Please design the lower shell of a 1 m survey boat, 200 a year. x runs forward from the aft edge of the rub rail, which stands 3 mm out from the flange all round; z runs up from the skeg soles. The ASA deck is bonded on at z 220; its flange is 994 mm long, 644 at its widest (near x 210) and about 370 at the stern. Afloat she weighs up to 42 kg, 25 of it payload, and must not roll much.

Two thruster ducts, 98 across, lie at y ±135, z 60, up to x 73. Their brackets take M5 bolts at y ±115 and ±155, z 175 and 203. A transducer housing with a 49.6 spigot sits in the keel at x 374.

At x 195 a cooling shoe, 76 x 90 with corners of 20, comes up from below. Its 50 x 64 boss, 2.7 high with corners of 8, seats on a plate bedded 0.2 above your inner face. That plate is 112 wide and needs a flat floor. The shoe's O-ring seals on your skin, with 0.2 between shoe and skin. We can't laminate.

The shell is 3 mm ASA, formed over a plug and then routed: no laminating, no large mould, and it bonds to the deck. Under water it is three hulls. The centre one goes down to z 45 with a flat sole about 130 mm wide, which takes the cooling plate and the transducer. Two short side hulls reach down to about z 66 and give the width that resists roll. I estimate 48 litres to the seam, against 42 kg.

Between them run tunnels with level roofs at z 116 to 118. The ducts' tops are at z 109, so they clear by 7 mm or more. Knuckles are rounded and the transom leans 3 degrees, so the shell comes off its plug.

A formed wall varies too much for an O-ring. Round the shoe a land of 78 x 92 mm is routed until 2.7 - 0.2 - 0.2 = 2.3 mm of skin is left. The window has 0.3 mm of play a side round the boss, the spigot's hole is 50 mm, and the eight transom holes are 5.5 mm.

The model, in CadQuery:

```python
"""Hull."""

import math
import cadquery as cq

SIDES = (1, -1)  # port, starboard
WALL = 3
BASE_T = 20  # base of the plugs that the shells are formed over
KEEL_Z, TUNNEL_Z, CHINE_Z = 45, 116, 118  # she floats at z 139 ready to survey
SHEER_Z = 220
FLOOR_Z = KEEL_Z + WALL
RIM, HULL_INSET, RAKE = 3, 13, 3  # flange edge and topsides inside the rail's outline; degrees of the transom


def transom_x(z):
    return HULL_INSET + (SHEER_Z + 5 - z) * math.tan(math.radians(RAKE))


SHEER = [(0, 0), (0, 60), (0, 115), (0, 158), (0, 192), (24, 212), (95, 214), (130, 275), (170, 336), (270, 316), (370, 302),
         (430, 240), (500, 197), (620, 190), (760, 172), (880, 136), (965, 82), (1017, 0)]
CHINE = [*((transom_x(CHINE_Z), y, CHINE_Z) for y in (0, 60, 115, 158, 182)), (37, 196, 118), (106, 197, 116), (151, 252, 84), (187, 305, 68),
         (270, 288, 68), (352, 274, 78), (409, 220, 116), (490, 170, 136), (615, 161, 146), (745, 138, 158), (850, 99, 169), (915, 52, 175), (955, 0, 177)]
FLOAT_KEEL = [*((30, y, 117) for y in (0, 57, 108, 150, 173)), (46, 186, 117), (111, 187, 115), (165, 234, 82), (198, 254, 64),
              (270, 247, 64), (342, 240, 75), (402, 204, 114), (488, 160, 132), (612, 151, 141), (740, 128, 152), (840, 91, 162), (902, 47, 167), (940, 0, 168)]
TUNNEL_OUT = [*((38, y, TUNNEL_Z) for y in (0, 52, 100, 138, 162)),
              *((*p, TUNNEL_Z) for p in ((54, 174), (116, 176), (166, 200), (202, 218), (270, 214), (342, 208), (400, 185))),
              (486, 150, 127), (608, 141, 135), (733, 118, 145), (830, 83, 154), (888, 42, 159), (924, 0, 159)]
TUNNEL_IN = [*((48, y, TUNNEL_Z) for y in (0, 32, 60, 80)),
             *((*p, TUNNEL_Z) for p in ((54, 96), (74, 103), (120, 104), (168, 104), (205, 104), (272, 104), (345, 109), (402, 128))),
             (484, 136, 121), (602, 129, 127), (724, 106, 136), (816, 73, 144), (872, 36, 149), (905, 0, 149)]
BILGE = [*((77, y, 68) for y in (0, 26, 48, 66)), (82, 80, 68), (99, 87, 66), (132, 92, 62), (172, 94, 58), (210, 95, 56),
         (274, 96, 55), (345, 101, 55), (402, 112, 55), (482, 118, 56), (592, 111, 58), (700, 85, 66), (772, 54, 74), (812, 26, 78), (834, 0, 78)]
KEEL = [(105, 0), (105, 19), (105, 36), (105, 50), (109, 61), (122, 66), (145, 68), (178, 68), (214, 68), (276, 68), (345, 68),
        (402, 66), (478, 60), (570, 48), (650, 34), (700, 24), (730, 14), (740, 0)]
MAST_X = 374
DRIVE_Y = 135
BRACKET_BOLTS = [(y, z) for z in (175, 203) for y in (20, -20)]
WELL_HOLE = 50
KEEL_LAND_T = 2.3
KEEL_LAND_PLAY = 1
KEEL_LAND_Z = FLOOR_Z - KEEL_LAND_T
SHOE = (76, 90, 7)
SHOE_R = 20
WINDOW, WINDOW_R, WINDOW_PLAY = (50, 64), 8, 0.3
ESC_X = 195


def sided(point, side):
    return (point[0], side * point[1], *point[2:])


TRANSOM_BOLTS = [(side * DRIVE_Y + y, z) for side in SIDES for y, z in BRACKET_BOLTS]


def line(half):
    """Poles of a closed cubic spline: the half mirrored, with a pole added between each two."""
    poles = [cq.Vector(p) for p in half] + [cq.Vector(sided(p, -1)) for p in half[-2:0:-1]]
    return [q for a, b, c in zip(poles[-1:] + poles, poles, poles[1:] + poles[:1]) for q in ((a + b * 6 + c) * 0.125, (b + c) * 0.5)]


def tangents(poles):
    return [(c - a).normalized() for a, c in zip(poles[-1:] + poles, poles[1:] + poles[:1])]


def level(plan, z, inset=0):
    """A plan outline at one height, moved in by inset."""
    return [p + cq.Vector(t.y, -t.x) * inset for p, t in zip(line([(*p, z) for p in plan]), tangents(line(plan)))]


def stretches(poles, count=8):
    """The closed spline of these poles, in a few edges."""
    cuts, loop = [round(k * len(poles) / count) for k in range(count + 1)], poles[-1:] + poles + poles[:2]
    knots = [(p + q * 4 + r) * (1 / 6) for p, q, r in zip(loop, loop[1:], loop[2:])]
    slopes = [(r - p) * 0.5 for p, r in zip(loop, loop[2:])]
    return [
        cq.Edge.makeSpline(
            knots[a:b + 1],
            tangents=[slopes[a], slopes[b]],
            parameters=[float(k) for k in range(b - a + 1)],
            scale=False,
        )
        for a, b in zip(cuts, cuts[1:])
    ]


def closed(poles):
    return cq.Wire.assembleEdges(stretches(poles))


def blend(knuckle, along, back, on, steps=6):
    """Points and slopes at even steps along the parabola that rounds a knuckle; neither leg gets four times as wide as the other."""
    start, end = (
        knuckle + leg * (1 / math.hypot(1, leg.cross(along).Length / other.cross(along).Length / 4))
        for leg, other in ((back, on), (on, back))
    )

    def slope(t):
        return (knuckle - start) * (1 - t) + (end - knuckle) * t

    run = [0]
    for k in range(12):
        run.append(run[-1] + slope((k + 0.5) / 12).Length)
    points = []
    for k in range(steps + 1):
        s = run[-1] * k / steps
        i = min(sum(r <= s for r in run), 12) - 1
        t = (i + (s - run[i]) / (run[i + 1] - run[i])) / 12
        points.append((start * (1 - t) ** 2 + knuckle * (2 * t * (1 - t)) + end * (t * t), slope(t)))
    return points


def loft(rows):
    """The open skin through closed lines, without the flat ends."""
    solid = cq.Solid.makeLoft([closed(poles) for poles in rows])
    return [face for face in solid.Faces() if face.geomType() != "PLANE"]


def skin(lines, blends, wall):
    """A solid lofted through closed lines, from the flange's edge down to the flat end, on a base above the flange. Each knuckle is
    rounded over the given shares of the panels before and after it. wall moves the surface inward, and squares the base."""
    bands = []
    for before, knuckle, after, (f, g) in zip(lines, lines[1:], lines[2:], blends):
        rows = zip(*(blend(p, t, (a - p) * f, (b - p) * g) for a, p, b, t in zip(before, knuckle, after, tangents(knuckle))))
        bands.append([[p - t.cross(slope).normalized() * wall for (p, slope), t in zip(row, tangents([p for p, _ in row]))] for row in rows])
    edge = closed(lines[0])
    if wall:
        box = edge.BoundingBox()
        edge = (
            cq.Workplane("XY", origin=(round(box.center.x), 0, lines[0][0].z + wall))
            .rect(round(box.xlen) + 6, round(box.ylen) + 6)
            .val()
        )
    base = cq.Solid.extrudeLinear(edge, [], cq.Vector(0, 0, BASE_T))
    faces = cq.Workplane(obj=base).faces("not <Z").vals()
    faces.append(cq.Face.makeFromWires(edge, [closed(bands[0][0])]))
    faces.append(cq.Face.makeFromWires(closed(bands[-1][-1]), []))
    panels = [[[p + (q - p) * (k / 4) for p, q in zip(a[-1], b[0])] for k in range(5)] for a, b in zip(bands, bands[1:])]
    for rows in bands + panels:
        faces.extend(loft(rows))
    return cq.Solid.makeSolid(cq.Shell.makeShell(faces)).fix()


def hull_skin(wall=0):
    z = SHEER_Z - WALL
    foot = [a + (p - a) * ((a.z - z) / (a.z - p.z)) for a, p in zip(level(SHEER, SHEER_Z + 5, HULL_INSET), line(CHINE))]
    lines = [level(SHEER, z, RIM), foot, *map(line, (CHINE, FLOAT_KEEL, TUNNEL_OUT, TUNNEL_IN, BILGE)), level(KEEL, KEEL_Z), level(KEEL, KEEL_Z, 4)]
    return skin(lines, [(0.33, 0.05), (0.13, 0.55), (0.35, 0.4), (0.45, 0.25), (0.085, 0.3), (0.35, 0.4), (0.2, 0.9)], wall)


def slab(size, radius, z0, z1, at=(0, 0)):
    return (
        cq.Workplane("XY", origin=(*at, z0))
        .rect(size[0], size[1])
        .extrude(z1 - z0)
        .edges("|Z")
        .fillet(radius)
    )


def grown(size, by):
    return (size[0] + by, size[1] + by)


hull = (
    cq.Workplane(obj=hull_skin())
    .cut(cq.Workplane(obj=hull_skin(WALL)))
    .cut(cq.Workplane("XY", origin=(MAST_X, 0, KEEL_Z - 1)).circle(WELL_HOLE / 2).extrude(WALL + 2))
    .cut(slab(grown(WINDOW, 2 * WINDOW_PLAY), WINDOW_R + WINDOW_PLAY, KEEL_Z - 1, FLOOR_Z + 1, (ESC_X, 0)))  # for the keel shoe
    .cut(slab(grown(SHOE, 2 * KEEL_LAND_PLAY), SHOE_R + KEEL_LAND_PLAY, KEEL_Z - 1, KEEL_LAND_Z, (ESC_X, 0)))  # land for its O-ring
)
for y, z in TRANSOM_BOLTS:
    hull = hull.cut(cq.Workplane("YZ", origin=(transom_x(z) - 2, y, z)).circle(5.5 / 2).extrude(WALL + 4))

result = hull
```
